- One of two stub pivots on which a mower's head lifts, on the same axis as the engine's crankshaft.
- Datum: the outer face of the hull wall; distances run inward.
- Hull: a 4.76 mm wall backed by a 9.5 mm plate, 14.3 mm together, with a 30.4 mm hole and three M8 threads in the backing plate on a 47 mm circle.
- Head's arm: a bronze bush with a 20.1 mm bore, from 47 to 87 mm.
- Nothing may stand out beyond 88 mm, because belts are passed through the gap there.
- Load: up to 5 kN across the axis. Swing: −5 to +9.5°.
- It must go in from outside, with the head in place.
- 600 a year.

The crankshaft lies on the same axis, so no through shaft is possible and each side gets a stub held at one end. It is turned from C45 and zinc plated.

A 62 × 8 mm flange sits on the wall, with three 9 mm holes for bolts into the backing plate. The 30 mm spigot carries the load across into the hull's hole, while the flange and its bolts keep the pin from tilting. It runs 46.5 mm inward, to 0.5 mm short of the bush.

The last 40 mm is the 19.95 mm journal, ending at 86.5 mm. With 5 kN at the bush's middle, the journal's shoulder sees about 130 MPa and the spigot at the hull about 100 MPa. Pressure in the bush is 6 MPa. One-millimetre chamfers lead the pin in from outside.

CAD program (CadQuery, mm):

```python
"""Pivot pin. z runs inward from the flange's outer face, so the hull wall's outer face is z = 8. HULL_Y, ARM_IN and ARM_OUT are measured from the machine's middle."""

import cadquery as cq

CLEAR = {3: 3.4, 4: 4.5, 5: 5.5, 6: 6.6, 8: 9, 10: 11, 12: 13.5}  # ISO 273 clearance holes
HULL_Y = 305
ARM_IN = 217
ARM_OUT = 255
ARM_PIN = 20
PIN_SPIGOT = 30
PIN_BOLTS = 47

ARM_W = ARM_OUT - ARM_IN

result = (
    cq.Workplane("XY")
    .circle(62 / 2)
    .extrude(8)
    .edges("%CIRCLE")
    .chamfer(1)
    .faces(">Z")
    .workplane()
    .circle(PIN_SPIGOT / 2)
    .extrude(HULL_Y - ARM_OUT - 3.5)
    .faces(">Z")
    .edges()
    .chamfer(1)
    .faces(">Z")
    .workplane()
    .circle((ARM_PIN - 0.05) / 2)
    .extrude(ARM_W + 2)
    .faces(">Z")
    .edges()
    .chamfer(1)
    .copyWorkplane(cq.Workplane("XY"))
    .polarArray(PIN_BOLTS / 2, 0, 360, 3)
    .circle(CLEAR[8] / 2)
    .cutBlind(8)
)
```
